A flat aluminium cover, 86 × 65 mm and 6 mm thick, closes a window in a robot's cast elbow housing. Dust and splashes must stay out, and there may be grease on the inside. Your part seals that joint.

From the window's centre, the opening is 66 × 42 mm with 8 mm corners. Four M4 screws pass at X ±37, Y ±26.5 mm. Both faces are flat, and the housing's face is milled. The cover comes off for cable repairs and goes back on the same seal. Allow for 300 a year.

Grease inside rules out natural rubber, so the sheet is nitrile (NBR). Both faces are flat, so a flat gasket does and neither part needs a groove.

The sheet is 1 mm thick, and the screws squeeze it to about 0.8 mm. The outline is 86 × 64 mm, half a millimetre inside the cover on its long sides. The opening copies the window, 66 × 42 mm with 8 mm corners, so no rubber hangs in the way of the cables. That leaves a sealing band 10 mm wide at the ends and 11 mm along the long sides.

The 4.5 mm screw holes sit in the corners, where the window's radius leaves almost 8 mm of rubber between hole and opening. Laser cutting needs no die, which suits 300 a year.

The model, in FreeCAD:

```python
"""Side cover gasket."""

import FreeCAD as App
import Part
from FreeCAD import Vector

CLEAR = {3: 3.4, 4: 4.5, 5: 5.5, 6: 6.6, 8: 9, 16: 18}
GASKET_T = 1


def grid(us, vs):
    return [(u, v) for u in us for v in vs]


SIDE_W = 86
SIDE_H = 64
SIDE_WINDOW = (66, 42)
SIDE_SPOTS = grid((-37, 37), (-26.5, 26.5))


def rounded_box(w, h, r):
    box = Part.makeBox(w, h, GASKET_T, Vector(-w / 2, -h / 2, 0))
    corners = [e for e in box.Edges if e.BoundBox.ZLength > GASKET_T / 2]
    return box.makeFillet(r, corners)


outside = rounded_box(SIDE_W, SIDE_H, 5)
window = rounded_box(*SIDE_WINDOW, 8)
spots = SIDE_SPOTS
m = 4

holes = [Part.makeCylinder(CLEAR[m] / 2, GASKET_T, Vector(u, v, 0)) for u, v in spots]
sheet = outside.cut([window] + holes)

result = sheet
Part.show(result)
```
